Design the slider that passes a toggle lever's motion to two live contact blades and insulates the lever from them. Datum: the spring's seat, z up the lever's stem.

- Stem: 3.0 mm across, ending at z −2.1 at rest, −3.2 at mid-throw. The pivot is 10.7 mm above the datum at rest; the swing is 12.5° each way along x.
- Spring: 5.0 mm inside, 6.4 mm outside; 8.5 mm long at rest, 6.1 mm if a blade sticks; 11.6 to 17 N.
- Blades: centred at y ±4.5, 1.0 mm thick, between cheeks 4.8 mm apart. At rest their tops cross the z axis's plane 6.6 mm below the datum, sloping 18.5°. The slider must not settle on a level blade.
- Case: side walls 15.3 mm apart; a 2.6 mm wall at y 0, its top 15.1 mm below the pivot.

To 65 °C plus contact heat, 277 V. 250,000 a year.

Sliding, insulating and standing near hot contacts call for a stiff, flame-retardant plastic: PBT with 30% glass, injection-moulded with the stem's hole along the pull.

A short guide would cock and jam on the stem. I carry the 3.15 mm hole up through a sleeve, 4.85 mm across and 5.9 mm high, inside the spring. The stem then fills 8 to 9 mm of it, and the sleeve still clears the ball if a blade sticks.

The yoke is 15.1 mm wide, so the case's walls keep it square within 0.1 mm a side; a 0.5 mm chamfer leads it in. The hub is 3.4 mm deep. At full swing its corner lies 14.1 cos 12.5° + 2.6 sin 12.5° = 14.3 mm below the pivot, 0.76 mm clear of the dividing wall, so the spring's load stays on the blades as contacts wear.

Two tapered legs, 3.2 mm wide at the ends, straddle that wall. Their nibs have a 0.6 mm radius, less than the blade's thickness, so they have no stable rest on it when it is level.

The part in CadQuery (millimetres):

```python
"""Actuator. Origin on the spring's seat."""

from math import cos, radians, sin, tan
import cadquery as cq

DRAFT = 0.5
POLE_Y = 4.5
YOKE_L, YOKE_W, YOKE_T, YOKE_R, YOKE_LEAD = 8.4, 15.1, 2.2, 0.6, 0.5  # the case's walls guide it within 0.1 a side
HUB_L, HUB_W, HUB_H, GUIDE_D = 5.2, 7.0, 3.4, 3.15  # the hub stays clear of the dividing wall as the contacts wear
SLEEVE_D, SLEEVE_H = 4.85, 5.9  # it carries the guide on up inside the spring
LEG_L, LEG_W, LEG_TAPER = 6.0, 3.2, 10
NIB_R = 0.6  # less than the blade is thick, so that it can't balance on a level blade


def sind(a):
    return sin(radians(a))


def cosd(a):
    return cos(radians(a))


def tand(a):
    return tan(radians(a))


nib = (NIB_R * cosd(LEG_TAPER), -LEG_L - NIB_R * sind(LEG_TAPER))
root = NIB_R / cosd(LEG_TAPER) + LEG_L * tand(LEG_TAPER)

# the leg is LEG_W wide at the nib's centre and widens by 1 degree a side towards the root
flare = LEG_L * tand(1)
leg_side = (
    cq.Workplane("YZ", origin=(0, -POLE_Y, 0))
    .polyline(
        [
            (-LEG_W / 2 - flare, 0),
            (LEG_W / 2 + flare, 0),
            (LEG_W / 2 - flare, -2 * LEG_L),
            (-LEG_W / 2 + flare, -2 * LEG_L),
        ]
    )
    .close()
    .extrude(2 * root, both=True)
)
leg = (
    cq.Workplane("XZ", origin=(0, -POLE_Y, 0))
    .moveTo(-nib[0], nib[1])
    .lineTo(-root, 0)
    .lineTo(root, 0)
    .lineTo(*nib)
    .threePointArc((0, -LEG_L - NIB_R), (-nib[0], nib[1]))
    .close()
    .extrude(LEG_W, both=True)
    .intersect(leg_side)
)

yoke = (
    cq.Workplane("XY")
    .placeSketch(cq.Sketch().rect(YOKE_L, YOKE_W).vertices().fillet(YOKE_R))
    .extrude(-YOKE_T, taper=DRAFT)
    .faces("<Z")
    .edges()
    .chamfer(YOKE_LEAD)
)

# HUB_L by HUB_W at its lower end
hub = (
    cq.Workplane("XY")
    .rect(HUB_L + 2 * HUB_H * tand(1), HUB_W + 2 * HUB_H * tand(1))
    .extrude(-HUB_H, taper=1)
)

sleeve = cq.Workplane("XY").circle(SLEEVE_D / 2).extrude(SLEEVE_H, taper=DRAFT)

# where the hub and the legs meet the yoke's underside
foot_x, foot_y = HUB_L / 2 + 0.4, POLE_Y + LEG_W / 2 + 0.4
foot = cq.selectors.BoxSelector(
    (-foot_x, -foot_y, -YOKE_T - 0.1),
    (foot_x, foot_y, -YOKE_T + 0.1),
    boundingbox=True,
)

result = (
    yoke.union(hub)
    .union(leg)
    .union(leg.mirror("XZ"))
    .edges(foot)
    .fillet(0.4)
    .union(sleeve)
    .faces(">Z")
    .workplane(origin=(0, 0, 0))
    .hole(GUIDE_D)
)
```
